This tray carries the electronics in a machine's base and must pull out forwards. Datum: centreline, front face of a cross member, top of the side sills; sizes are (right, back) in mm.

- Sills begin 288 mm either side, 6.5 mm above the floor. Guide screws at ±299, 54 and 324 back: shoulder 8 mm, head 13 mm, 4 mm above the sill.
- Cross member: M4 threads at ±240, 94 mm up.
- Power supply: M4 threads 150 x 50 around (-175, 279), screwed from below.
- Three drivers: M4 pairs 112 apart lengthwise around (60, 150 and 240; 144).
- Relay (40, 259) and filter (60, 319): M4 pairs 62 apart crosswise.
- Circuit board: M3 standoffs 140 x 90 around (-170, 134), and two more 32 in front of and behind its centre.
- Earth studs M4 at -15; 294, 319 and 344 back. The tray must conduct.
- Load about 2 kg. 200 a year.

The tray has to slide, conduct and carry about 2 kg across a span of 576 mm. I take 3 mm 5052 sheet, laser-cut and folded, and leave it bare so that the earth studs make contact.

Its edges are the runners: 589 mm wide, they lie 6.5 mm on each sill, with 0.5 mm beside the guide shoulders and 1 mm under the heads. Chamfers of 4 mm lead them in. Front and rear are folded up 20 mm to stiffen the span. These lips are only 573 mm wide, so they pass between the guide heads.

Two ears, 40 mm wide, rise from the front lip to the cross member's threads. Two screws there hold the whole drawer. Drivers, relay and filter screw into pressed nuts, and the board stands on pressed standoffs, so nobody has to hold a nut under the tray.

The model, in FreeCAD:

```python
"""Electronics tray. The cross member's front face lies on y = 56 and the top of the sills on z = 0; SILL_Z and TRAY_SCREW_Z count from 23 below that."""

import FreeCAD as App
import Part
from FreeCAD import Vector

UP = Vector(0, 0, 1)
FRONT = Vector(0, -1, 0)
CLEAR = {3: 3.4, 4: 4.5, 5: 5.5, 6: 6.6, 8: 9}
CLINCH_HOLE, STANDOFF_HOLE = {3: 4.2, 4: 5.4}, 4.2  # for self-clinching nuts and standoffs
SILL_Z = 23
MEMBER_Y = 62
MEMBER_T = 12
TRAY_W, TRAY_T, TRAY_LIP, TRAY_RUNNER = 589, 3, 20, 8
TRAY_Y = (MEMBER_Y - MEMBER_T / 2 - TRAY_T, 420)
TRAY_EAR_X, TRAY_EAR_W, TRAY_SCREW_Z = 240, 40, 117
SUPPLY_AT, SUPPLY_PITCH = (-175, 335), (150, 50)
DRIVER_X, DRIVER_Y, DRIVER_PITCH = (60, 150, 240), 200, 112
RELAY_AT = (40, 315)
FILTER_AT = (60, 375)
EAR_PITCH = 62
TRAY_EARTH_X = -15
TRAY_EARTH_Y = {"rear": 400, "supply": 375, "front": 350}  # a stud for each lead
BOARD_AT = (-170, 190)
BOARD_PITCH = (140, 90)


def both(half, middle=0):
    return middle - half, middle + half


def seats(way, x=0, y=0, z=0):
    """A place at every combination of x, y and z, on a face that looks along way."""
    xs, ys, zs = [v if isinstance(v, (list, tuple)) else [v] for v in (x, y, z)]
    turn = App.Rotation(Vector(0, 0, 1), way)
    return [App.Placement(Vector(px, py, pz), turn) for px in xs for py in ys for pz in zs]


def square(way, pitch, x=0, y=0, z=0):
    """Four places at the corners of a level rectangle."""
    return seats(way, both(pitch[0] / 2, x), both(pitch[1] / 2, y), z)


def on(point, places):
    """The places, moved along with their origin to the point."""
    frame = App.Placement(Vector(*point), App.Rotation())
    return [frame * place for place in places]


def block(x, y, z):
    return Part.makeBox(x[1] - x[0], y[1] - y[0], z[1] - z[0], Vector(x[0], y[0], z[0]))


def drilled(places, d, depth):
    drill = Part.makeCylinder(d / 2, depth, Vector(0, 0, -depth))
    return [drill.transformed(place.toMatrix()) for place in places]


def cleared(places, thread, depth):
    return drilled(places, CLEAR[thread], depth)


def trough(x, y, z, radius):
    """A block with its two long bottom edges rounded."""
    body = block(x, y, z)
    edges = [e for e in body.Edges
             if abs(e.CenterOfMass.z - z[0]) < 0.1 and abs(e.CenterOfMass.x - sum(x) / 2) < 0.1]
    return body.makeFillet(radius, edges)


def bent(x, y, lip, t):
    """A sheet with its front and rear bent up, with an inner radius of one thickness."""
    outside = trough(x, y, (0, lip), 2 * t)
    inside = trough(x, (y[0] + t, y[1] - t), (t, lip), t)
    return outside.cut(inside)


TRAY_THREADS = (seats(UP, DRIVER_X, both(DRIVER_PITCH / 2, DRIVER_Y), TRAY_T)
                + [place for x, y in (RELAY_AT, FILTER_AT) for place in seats(UP, both(EAR_PITCH / 2, x), y, TRAY_T)])
BOARD_HOLES = square(UP, BOARD_PITCH) + seats(UP, 0, both(32))
TRAY_SCREWS = seats(FRONT, both(TRAY_EAR_X), TRAY_Y[0], TRAY_SCREW_Z)  # through the ears into the cross member

ear = TRAY_SCREW_Z - SILL_Z + 10
sheet = bent(both(TRAY_W / 2 - TRAY_RUNNER), TRAY_Y, TRAY_LIP, TRAY_T)
runners = block(both(TRAY_W / 2), (TRAY_Y[0] + 4 * TRAY_T, TRAY_Y[1] - 4 * TRAY_T), (0, TRAY_T))
corners = [e for e in runners.Edges if abs(e.CenterOfMass.z - TRAY_T / 2) < 0.1]
runners = runners.makeChamfer(4, corners)  # lead-in between the guides
ears = [block(both(TRAY_EAR_W / 2, x), (TRAY_Y[0], TRAY_Y[0] + TRAY_T), (TRAY_LIP, ear)) for x in both(TRAY_EAR_X)]
tray = sheet.multiFuse([runners] + ears).removeSplitter()

holes = cleared(on((0, 0, -SILL_Z), TRAY_SCREWS)
                + square(UP, SUPPLY_PITCH, *SUPPLY_AT, TRAY_T)
                + seats(UP, TRAY_EARTH_X, [*TRAY_EARTH_Y.values()], TRAY_T), 4, TRAY_T)
holes += drilled(on((*BOARD_AT, TRAY_T), BOARD_HOLES), STANDOFF_HOLE, TRAY_T)
holes += drilled(TRAY_THREADS, CLINCH_HOLE[4], TRAY_T)

result = tray.cut(holes)
Part.show(result)
```
